Behind the main equipment tray on each side of an isolation frame lies a shorter one. On the left it carries the rear feet of a 10.5 kg transformer, whose front feet stand on the main tray.

Origin: middle of the space between the rails, on the line of the supports; x right, y to the rear.
- Rails 320.7 mm apart; tray top level with theirs
- One support on each rail, its top 1.9 mm below the rail's, 60 mm long and reaching in 63.5 mm, with two M5 threads at x = ±111.35, y = ±17.5 mm; the supports are welded on, so their places vary a little
- Transformer feet: 16 mm across, M5 threads at x = -128.75 and 1.25, y = -64 mm, screwed from below
- Main tray's edge at y = -94 mm; 270 mm free behind
- Not below the rails' underside, 63.5 mm down
- Clean room, wiped with alcohol
- Two per frame, 80 a year; one part for both sides

The transformer's rear feet bring about 52 N, and they stand 34 mm in front of the supports. A flat 1.9 mm sheet would sag about 0.3 mm between the rails, and its free front edge would dip further.

So the front and rear edges are folded down into lips, 38 mm deep overall. They run from rail to rail, the way the tray spans, and raise its second moment of area from about 100 to 50,000 mm⁴. The ends toward the rails stay flat, because lips there would hit the supports.

The tray is 308 mm wide, which leaves 6.4 mm to each rail, and 182 mm long, which leaves 3 mm to the main tray.

It is laser cut from DC01 sheet, folded and powder coated. The four support holes are 6 mm for M5, to take up the welded supports' scatter. The two transformer holes are 5.5 mm. On the right they stay empty, which costs less than a second version.

The part in build123d (millimetres):

```python
"""Rear tray."""

from build123d import *

LEG = 152.4
LEG_X = 587.4
RAIL_W = 127
RAIL_X = LEG_X + (LEG - RAIL_W) / 2
CROSS_W = 50.8
CROSS_X = 190.5
TRAY_T, TRAY_LIP, TRAY_FRONT, REAR_TRAY_L = 1.9, 38, -320, 182
SIDE_TRAY_W = 308
MID_TRAY_L = 545
REAR_TRAY_Y = TRAY_FRONT + MID_TRAY_L - REAR_TRAY_L / 2
SIDE_BAY = RAIL_X - RAIL_W / 2 - CROSS_X - CROSS_W / 2
SIDE_TRAY_X = CROSS_X + (CROSS_W + SIDE_BAY) / 2
CLEAT_HOLE, CLEAT_PITCH, CLEAT_IN = 49, 35, 50
TRANSFORMER = (-440, 5)
TRANSFORMER_PITCH = (130, 130)
CLEARANCE = {3: 3.4, 4: 4.5, 5: 5.5, 6: 6.6, 8: 9, 10: 11}  # ISO 273, medium
CORNERS = [(-1, -1), (1, -1), (1, 1), (-1, 1)]
SIDES = (-1, 1)
UP = (0, 0, 1)
RIGHT = (1, 0, 0)
REAR = (0, 1, 0)
BELOW = (Align.CENTER, Align.CENTER, Align.MAX)


def spot(x, y, z, way=UP, across=None):
    """A place on a face that looks along way; holes and screws run the other way."""
    return Location(Plane((x, y, z), x_dir=across or (REAR if way[0] else RIGHT), z_dir=way))


def grid(l, w):
    return [(sx * l / 2, sy * w / 2) for sx, sy in CORNERS]


def drill(places, d, depth):
    with Locations(*places):
        Cylinder(d / 2, depth, align=BELOW, mode=Mode.SUBTRACT)


def outline(*corners):
    """A face through corners (x, y) or (x, y, radius)."""
    points = [c[:2] for c in corners]
    clockwise = sum(a[0] * b[1] - a[1] * b[0] for a, b in zip(points, points[1:] + points[:1])) < 0
    with BuildSketch() as face:
        Polygon(*(points[::-1] if clockwise else points), align=None)
        for x, y, radius in (c for c in corners if len(c) == 3):
            fillet(face.vertices().sort_by_distance((x, y, 0))[0], radius)
    return face.sketch


def bent_channel(w, h, t):
    """Sheet bent to a U at an inside radius of one thickness: its back on y = 0, its legs toward +y."""
    return outline((-w / 2, h), (-w / 2, 0, 2 * t), (w / 2, 0, 2 * t), (w / 2, h), (w / 2 - t, h), (w / 2 - t, t, t), (t - w / 2, t, t), (t - w / 2, h))


def cleat_rows(l):
    """From a tray's middle: a short one lies on one cleat each side."""
    return (CLEAT_IN - l / 2, l / 2 - CLEAT_IN) if l > REAR_TRAY_L else (0,)


def tray(w, l, bay):
    """Its top on z = 0, with a lip folded down in front and behind."""
    with BuildPart() as sheet:
        extrude(Plane.YZ * Rot(0, 0, 180) * bent_channel(l, TRAY_LIP, TRAY_T), w / 2, both=True)
        drill([spot(x, row + y, 0) for row in cleat_rows(l) for x, y in grid(bay - 2 * CLEAT_HOLE, CLEAT_PITCH)], 6, TRAY_T)
    return sheet.part


def transformer_holes(middle, row):
    """In a left tray with its middle at that y, under the transformer's front (-1) or rear (1) feet."""
    return [Pos(TRANSFORMER[0] + SIDE_TRAY_X + s * TRANSFORMER_PITCH[0] / 2, TRANSFORMER[1] - middle + row * TRANSFORMER_PITCH[1] / 2) for s in SIDES]


with BuildPart() as sheet:
    add(tray(SIDE_TRAY_W, REAR_TRAY_L, SIDE_BAY))
    drill(transformer_holes(REAR_TRAY_Y, 1), CLEARANCE[5], TRAY_T)

result = sheet.part
```
